Please design the moving stem of a spray gun's air valve. Datum: the rear face of the released trigger, distances backwards.

The trigger pushes the stem back 10 mm while tilting 12° and rubbing across its end. A 6.00 mm guide bore runs from 11.8 to 30.0 mm; no air may leak forwards through it. Air leaves by side ports that begin at 32.3 mm. A PTFE seat ring, 6.4 mm bore, has its rear face at 42.5 mm; the stem shuts it from behind.

The chamber behind is 9 mm wide, with its floor at 69.5 mm. A spring stands on that floor, 5.8 mm inside, 7.2 mm outside and 24.5 mm long when the valve is shut. The stem must end the trigger's stroke by meeting the floor; a hard squeeze then puts 150 N through it. Supply is 3 bar, 7 at most, and at least 20 mm² must open. 8,000 a year, washed in solvent.

The rubbing end settles the material: 420 stainless, hardened, turned in one piece and passivated. The tip is domed to R6 so that the tilting trigger rolls and slides on it without an edge.

The 5.94 mm shank runs in the guide with 0.06 mm of play. Its O-ring groove starts at 17.5 mm; after 10 mm of travel it ends at 28.8 mm, still 1.2 mm inside the bore. A 1 mm O-ring on the 4.3 mm root is squeezed by 15%, enough for air without much drag.

From 21 to 42 mm the stem is necked to 3.5 mm. That opens 22.5 mm² through the seat, and 150 N gives only 16 MPa there. A 90° cone, widening to 7.4 mm, shuts on the seat's rear edge.

The spring pushes on the shoulder at 45 mm. A 5.4 mm tail keeps it straight, and ends at 59.5 mm, so it meets the floor after exactly 10 mm.

The model, in CadQuery:

```python
"""Air stem."""

import math
import cadquery as cq


def cos(a):
    return math.cos(math.radians(a))


def tan(a):
    return math.tan(math.radians(a))


PIVOT_X = 61
PIVOT_Z = 19
AIR_Z = -29
PULL = 12
AIR_SEAT, AIR_FLOOR = 88, 115
SHEET = 1.5
TRIGGER_X = 44
STEM_D = 6
STEM_TIP_R = 6
STEM_GROOVE = 17.5
STEM_ROOT = 4.3
STEM_X = TRIGGER_X + SHEET
STEM_SEAT = AIR_SEAT - STEM_X
STEM_LIFT = round((PIVOT_Z - AIR_Z) * tan(PULL) - (PIVOT_X - STEM_X - STEM_TIP_R) * (1 / cos(PULL) - 1), 1)
STEM_NECK, STEM_END = 21, AIR_FLOOR - STEM_LIFT - STEM_X   # the stem's tail meets the floor of its chamber and ends the trigger's pull


def groove(z, width, d):
    """A ring about z that cuts a groove down to root diameter d."""
    return cq.Workplane("XY", origin=(0, 0, z)).circle(STEM_D).circle(d / 2).extrude(width)


stem = (
    cq.Workplane("XZ")
    .moveTo(0, 0)
    .radiusArc(((STEM_D - 0.06) / 2, 0.8), -STEM_TIP_R)
    .lineTo((STEM_D - 0.06) / 2, STEM_SEAT - 0.25)
    .lineTo(7.4 / 2, STEM_SEAT + 0.5)
    .lineTo(7.4 / 2, STEM_SEAT + 2.5)
    .lineTo(5.4 / 2, STEM_SEAT + 2.5)
    .lineTo(5.4 / 2, STEM_END - 0.7)
    .lineTo(4 / 2, STEM_END)
    .lineTo(0, STEM_END)
    .close()
    .revolve(360, (0, 0, 0), (0, 1, 0))
)

result = (
    stem
    .cut(groove(STEM_GROOVE, 1.3, STEM_ROOT))
    .cut(groove(STEM_NECK, STEM_SEAT - STEM_NECK - 0.5, 3.5))
)
```
